- Job: the front half of the holder on the lower edge of an oven door's glass. It also decides where the glass sits.
- Datum: midway between two round rods, 8 mm thick, at x ±140; u points toward the glass.
- The rods' pitch may be wrong by 1 mm. Heat adds up to 0.5 mm between holder and door.
- The glass's edge, in a soft pad, begins at u 19.5; the pad laps the glass as far as u 31 and is 320 long.
- A sheet holder of the same length lies flat against the back, from u -12 up to the pad. Round each rod it has an upright slot, 9.5 wide and 13 high.
- A spring round each rod, 16 outside, pushes on the front with up to 45 N. A 12 mm shoulder on each rod must stop the part.
- Room: u -20 to 45, x ±175.
- Up to 150 °C, water and ethanol vapour.
- 2,000 a year.

The pane needs one fixed point and one that only guides it. The strip therefore has a round 9 mm hole at one rod and a level slot, 11 x 9, at the other. The hole fixes the pane within 0.5 mm. The slot holds it level, and lets the rod stand 1.5 mm off either way: just the 1 mm of pitch error and 0.5 mm of heat growth together. Two round holes would bind.

The holder behind must leave the rod the same room. A slot 9.5 mm wide lets it stand just 0.75 mm off; with the 0.5 mm in the round hole that takes 1.25 mm, 0.25 mm too little. The holder's designer is therefore asked to widen both its slots to 11 mm, at the same height of 13 mm. That gives the rod 1.5 mm either way there too, whichever end of the strip has the level slot when the two are welded.

At 9 mm, both openings still stop on the 12 mm shoulder and give the 16 mm spring a rim to push on.

The strip is flat, 320 x 43, from u -12 to u 31, so it backs the pad over its whole lap. In 1.5 mm stainless 304 each spring bends only the metal near its rod, some 50 mm of the length, by 45 N x 31 mm / (50 x 1.5² / 6) = 74 MPa, well under the yield of about 200 MPa. Laser cutting gives outline and openings in one pass. Spot welds join it to the holder behind.

CAD program (build123d, mm):

```python
"""Locating strip. The lower one: a hole and a level slot place the pane, and leave it room to grow"""

from build123d import *

GLASS_H = 340
EDGE_LAP = 10
CARRIER_T = 1.5
CARRIER_L = 320
ROD_X = 140
ROD_Z = 191
ROD_HOLE = 9
CARRIER_BRIM = 12  # from the rods to the carriers' edge


def carrier_strip(openings):
    """Origin: between its two rods, on the front face. y points away from the glass, so u is -y"""
    low = GLASS_H / 2 - ROD_Z - EDGE_LAP
    with BuildPart() as strip:
        with BuildSketch():
            with Locations((0, (low + CARRIER_BRIM) / 2)):
                RectangleRounded(CARRIER_L, CARRIER_BRIM - low, 2)
            add(openings, mode=Mode.SUBTRACT)
        extrude(amount=-CARRIER_T)
    return strip.part


with BuildSketch() as openings:
    with Locations((-ROD_X, 0)):
        Circle(ROD_HOLE / 2)
    with Locations((ROD_X, 0)):
        SlotOverall(ROD_HOLE + 2, ROD_HOLE)

result = carrier_strip(openings.sketch)
```
